When a propane hose is screwed to its cylinder, a small pin opens the cylinder's spring check and lets the gas through. Design that pin.

Datum is the front face of the hose's brass nose. The check needs a 7 mm pin, 4 mm ahead of the datum. Behind it, the nose has a 9 mm H7 socket, 6 mm deep, flared to 9.2 mm at the mouth. The socket ends in a ledge with an 8.2 mm opening.

The pin's back end also stops a sliding valve. Four feet rest on it, centred on a 6 mm circle and at most 1.4 mm wide. A 1.2 mm moulding stub in the middle of the valve, as long as the feet, must touch nothing.

Gas needs at least 6 mm² of passage. The pin must never come out: 24 bar behind it could push with 150 N. We build 100,000 a year.

The pin must stay in without a thread or glue in the gas path, so I press it in. It is free-cutting brass, like the nose's own bar stock in hardness and expansion, and turned.

The body is 9.03 mm js7 in the 9 mm H7 socket, which makes it 0.008 to 0.038 mm tight. A tapered lead-in, down to 8.7 mm, starts it straight, and the back end seats on the ledge. That fixes where the sliding valve stops. A push-out test must confirm the 150 N at the loosest fit.

In front, the pin is 7 mm across and 4 mm proud, with a 0.3 mm chamfer.

The 3 mm bore gives 7.1 mm². At the back it opens in a cone to 4.6 mm. This keeps the middle clear round the stub and leaves a flat ring outside it for the four feet.

The model, in FreeCAD:

```python
"""Probe. z = 0 is flush with the nose."""

import FreeCAD as App
import Part
from FreeCAD import Vector

EDGE = 0.3
SOCKET_D = 9
SOCKET_L = 6
PRESS = 0.03
PROBE_D, PROBE_L, PROBE_BORE = 7, 4, 3
PROBE_CONE_D = 4.6


def turned(*points):
    """Revolves an outline of (diameter, z) points about z."""
    outline = [Vector(d / 2, 0, z) for d, z in points]
    face = Part.Face(Part.makePolygon(outline + outline[:1]))
    return face.revolve(Vector(0, 0, 0), Vector(0, 0, 1), 360)


probe = turned((PROBE_BORE, -PROBE_L), (PROBE_D - 2 * EDGE, -PROBE_L), (PROBE_D, EDGE - PROBE_L), (PROBE_D, 0), (SOCKET_D + PRESS, 0),
               (SOCKET_D + PRESS, SOCKET_L - 2 * EDGE), (SOCKET_D - EDGE, SOCKET_L), (PROBE_CONE_D, SOCKET_L),
               (PROBE_BORE, SOCKET_L - (PROBE_CONE_D - PROBE_BORE) / 2))

result = probe
Part.show(result)
```
